A short flexible link carries air between a bottle cap and the filter that stands above it. Take the cap port's root as zero. The port is a barb 10 mm long with a 4.15 mm crest. The filter has a downward cone 8.8 mm long, 3.95 mm at the tip and 4.48 mm at its shoulder, and its 30 mm wide underside lies 2.2 mm above that shoulder. A 6.4 mm liquid line leaves the cap 14 mm to one side, rises 7 mm and then bends away at 33 mm radius; the filter must clear it. The filter's top, 13.7 mm above the shoulder, may stand no higher than 67 mm. Each end gets a tie 2.4 mm wide. Pressure is 0.3 bar either way, and 20,000 are needed yearly.

Length is the main choice. The two fittings fill 18.8 mm, but a tube 21 mm long would let the filter's rim touch the liquid line. At 36.3 mm the rim clears the line by about 9 mm, and the filter's top stands at 50 mm, well under the limit. There is also 17.5 mm of free tube between the fittings, so a knock bends the tube and spares the port.

The section is 3.2 mm bore and 6.4 mm outside. The bore stretches 30% over the barb and 23 to 40% over the cone, which seals both. The 1.6 mm wall does not collapse under suction at this bore and gives the ties something to press on.

TPE stands irradiation and costs less than silicone. The piece is cut square from stock tubing and needs no other work.

The model, in FreeCAD:

```python
"""Vent tube."""

import FreeCAD as App
import Part
from FreeCAD import Vector

TUBE_OD, TUBE_WALL, VENT_L = 6.4, 1.6, 36.3

outer = Part.makeCylinder(TUBE_OD / 2, VENT_L)
bore = Part.makeCylinder(TUBE_OD / 2 - TUBE_WALL, VENT_L)
tube = outer.cut(bore)

result = tube
Part.show(result)
```
